- Turns a small gearmotor's motion into the opposite travel of two gripper jaws, 13 mm each.
- Datum: underside of the gripper's cover plate, z upward.
- Bronze bush: z = 0 to 2, bore 2.97 mm once pressed in.
- Racks: z = 1.5 to 7, one on each side, module 0.5, 20°, pitch lines 9 mm apart.
- Above them a roof with a 5.5 mm hole, then a ball bearing, 3 × 7 × 3 mm, at z = 8 to 11. Its inner ring is 3.8 mm across.
- Coupling: 3 mm bore, from z = 12. The motor's shaft enters it from above down to z = 19.
- Torque 0.27 N m, 0.35 at peak; under half a turn, back and forth.
- 800 a year.

The racks' spacing and module call for 9 / 0.5 = 18 teeth, just enough to avoid undercut at 20°. Teeth and shaft are one piece, as a 3 mm shaft leaves no room for a key. It is turned from 42CrMo4, then hobbed.

- At peak each rack takes 0.35 / 0.0045 / 2 = 39 N. The teeth are 4.4 mm wide, so their roots see about 39 / (4.4 × 0.5 × 0.31) = 57 MPa. The shaft sees 16 × 350 / (π × 2.99³) = 67 MPa in torsion.
- The teeth run from z = 2.2 to 6.6, clear of the bush and the roof.
- A 3.8 mm neck above them passes the roof's hole and rests on the bearing's inner ring. It is below the root diameter, so the hob can run out.
- The upper shaft is 3.006 mm where it is pressed into the bearing. That size is 0.006 mm too thick for the coupling's 3 mm bore, so from z = 11 up the shaft is turned down to 2.99 mm. It reaches 4.5 mm into the coupling.
- The lower journal is 2.93 mm, with 0.04 mm of play in the bush.

The part in CadQuery (millimetres):

```python
"""Pinion. The brief's z = 0, the underside of the cover plate, is z = -90 here."""

import math
import cadquery as cq

ADAPTER_T = 7
GRIP_L = 72
BLOCK_H = 9.5
PLATE_T = 1.5
MODULE = 0.5
PINION_TEETH = 18
BACKLASH = 0.04
JOURNAL_R = 1.5
BUSH_COLLAR_T = 0.5
JOURNAL_PLAY = 0.07  # on diameter, before the press fit closes the bush's bore
RACK_H = 5.5
GRIP_FOOT = -ADAPTER_T - GRIP_L
BLOCK_FOOT = GRIP_FOOT - BLOCK_H
PINION_R = MODULE * PINION_TEETH / 2


def polar(r, angle):
    return r * math.cos(math.radians(angle)), r * math.sin(math.radians(angle))


def chamfered(points):
    """An outline whose corners (a, b, chamfer) are broken by that much."""
    out = []
    for k, p in enumerate(points):
        if len(p) == 2:
            out.append(p)
            continue
        for q in (points[k - 1], points[(k + 1) % len(points)]):
            share = p[2] / math.dist(p[:2], q[:2])
            out.append((p[0] + (q[0] - p[0]) * share, p[1] + (q[1] - p[1]) * share))
    return out


def half_section(points):
    """The sketch of a round piece, from corners (r, z) or (r, z, chamfer)."""
    return cq.Workplane("XZ").polyline(chamfered(points)).close()


RACK_TOP = BLOCK_FOOT + RACK_H
PINION_BEARING = (1.5, 3.5, 3)  # 683: bore radius, outer radius, width
PINION_Z = (BLOCK_FOOT + BUSH_COLLAR_T + 0.2, RACK_TOP - 0.4)
PINION_PROFILE = [(0, BLOCK_FOOT - PLATE_T), (JOURNAL_R - JOURNAL_PLAY / 2, BLOCK_FOOT - PLATE_T, 0.3), (JOURNAL_R - JOURNAL_PLAY / 2, PINION_Z[0]),
                  (PINION_R + MODULE, PINION_Z[0]), (PINION_R + MODULE, PINION_Z[1]), (1.9, PINION_Z[1]), (1.9, GRIP_FOOT - PINION_BEARING[2]),
                  (PINION_BEARING[0] + 0.003, GRIP_FOOT - PINION_BEARING[2]), (PINION_BEARING[0] + 0.003, GRIP_FOOT),  # pressed into the bearing
                  (PINION_BEARING[0] - 0.005, GRIP_FOOT), (PINION_BEARING[0] - 0.005, GRIP_FOOT + 5.5, 0.3), (0, GRIP_FOOT + 5.5)]  # slides into the coupling


def tooth_gap():
    """The sketch of the gap between two involute teeth of the pinion, on the x axis."""
    pressure = math.radians(20)
    base_r, root_r, out_r = PINION_R * math.cos(pressure), PINION_R - 1.25 * MODULE, PINION_R + 1.2 * MODULE

    def flank(r):
        roll = math.acos(base_r / max(r, base_r))
        return polar(r, math.degrees((math.pi * MODULE / 2 + BACKLASH) / (2 * PINION_R) + math.tan(roll) - roll - math.tan(pressure) + pressure))

    side = [flank(base_r + (out_r - base_r) * k / 4) for k in range(5)]
    other_side = [(x, -y) for x, y in reversed(side)]
    root_x, root_y = flank(root_r)
    return (
        cq.Workplane("XY", origin=(0, 0, PINION_Z[0]))
        .moveTo(root_r, 0)
        .lineTo(root_x, root_y)
        .lineTo(*side[0])
        .spline(side[1:], includeCurrent=True)
        .lineTo(out_r + 0.2, 0)
        .lineTo(*other_side[0])
        .spline(other_side[1:], includeCurrent=True)
        .lineTo(root_x, -root_y)
        .close()
    )


gap = tooth_gap().extrude(PINION_Z[1] - PINION_Z[0])
pinion = half_section(PINION_PROFILE).revolve(360, (0, 0, 0), (0, 1, 0))
for k in range(PINION_TEETH):
    pinion = pinion.cut(gap.rotate((0, 0, 0), (0, 0, 1), (k + 0.5) * 360 / PINION_TEETH))

result = pinion
```
